One of two propellers that turn opposite ways under a small ROV; 400 of this one a year. Seen from behind, it turns anticlockwise to drive ahead. Datum: its front face, lengths rearward.
- Hub ahead: 12 mm across, with a tongue 2.88 mm wide and 1.5 mm high across its face, which drives this part.
- Shaft: 4.97 mm thick up to 7.5 mm, then an M4 thread that ends at 14.8 mm. A nut, 12 mm across, clamps from behind and needs at least 5 mm of thread.
- Duct: from −2 to 19 mm, throat 63 mm. The rotor may wander 0.3 mm off its axis. The lip at the duct's front is thin and disturbs the water just behind it.
- Drive: 0.5 N m at about 5,600 rpm. At least 40 N is wanted ahead and 25 N astern.
- A jam can bring 0.87 N m. Sea water, sand and stones.

At 400 a year a mould would not pay, and stones call for metal, so the hub is turned and the blades are milled from 6061-T6, then anodised.

Four left-handed blades reach 60 mm and keep 1.5 mm from the throat. Their pitch is 63 mm. I expect about 46 N ahead and 32 N astern, to be tested in a tank. The sections are cambered by 2% of their width for running ahead, which costs some thrust astern.

The blades lean back by 17°, which moves the tips 9 mm rearward, away from the duct's front lip. Along the axis they thin from 5 mm near the hub to about 1 mm at the tip, and their edges keep a 0.5 mm land against chips.

The hub is 9.5 mm long, so it covers the shaft's step and leaves 5.3 mm of thread for the nut. A slot, 3 mm wide and 1.7 mm deep, takes the tongue and lies between the blades. A stone caught at full speed can still bend a blade.

The model, in CadQuery:

```python
"""Left propeller."""

import math
import cadquery as cq

NECK_D = 12
STUD_D = 5
SLOT_W = 3
SLOT_DEPTH = 1.7
PROP_D, BLADES = 60, 4
PROP_L, PROP_PITCH, BLADE_RAKE, BLADE_AT, BLADE_LAND = 9.5, 63, 17, 3.5, 0.5
BLADE_CAMBER = 0.02  # a section's middle stands ahead of the helix by this share of its width
BLADE = [(5, -2, 1.5, 5), (10, -6.2, 5.4, 3), (15, -8.6, 9, 2.2), (20, -9.4, 12.6, 1.7), (25, -7.5, 14, 1.4), (30.5, -2, 11, 1.1)]


def make_blade(hand):
    """One blade along +x: lens sections whose edges lie on a helix of the propeller's pitch, cambered toward the front. hand: 1 right, -1 left."""
    rake = math.tan(math.radians(BLADE_RAKE))
    sections = []
    for x, lead, trail, thick in BLADE:
        *ends, centre = [cq.Vector(hand * w, BLADE_AT + rake * math.hypot(w, x) + PROP_PITCH * math.atan2(w, x) / math.tau) for w in (lead, trail, (lead + trail) / 2)]
        crown = centre - cq.Vector(0, BLADE_CAMBER * (trail - lead))
        land, belly = cq.Vector(0, BLADE_LAND / 2), cq.Vector(0, thick / 2)
        middle = crown * 2 - (ends[0] + ends[1]) * 0.5
        bulge = belly * 2 - land
        corner = ends[1] + land
        sections.append(
            cq.Workplane("YZ", origin=(x, 0, 0))
            .bezier([(p.x, p.y) for p in (ends[0] - land, middle - bulge, ends[1] - land)])
            .lineTo(corner.x, corner.y)
            .bezier([(p.x, p.y) for p in (corner, middle + bulge, ends[0] + land)])
            .close()
            .val()
        )
    disc = cq.Workplane("XY").circle(PROP_D / 2).extrude(PROP_D / 2, both=True).rotate((0, 0, 0), (0, 0, 1), 180)
    return cq.Workplane(obj=cq.Solid.makeLoft(sections)).intersect(disc)


hand = -1

prop = cq.Workplane("XY").circle(NECK_D / 2).extrude(PROP_L).rotate((0, 0, 0), (0, 0, 1), 45)
blade = make_blade(hand)
for i in range(BLADES):
    prop = prop.union(blade.rotate((0, 0, 0), (0, 0, 1), i * 360 / BLADES))
prop = prop.cut(cq.Workplane("XY").circle(STUD_D / 2).extrude(PROP_L))
prop = prop.cut(cq.Workplane("XY").box(NECK_D + 1, SLOT_W, 2 * SLOT_DEPTH).rotate((0, 0, 0), (0, 0, 1), 45 * hand))

result = prop
```
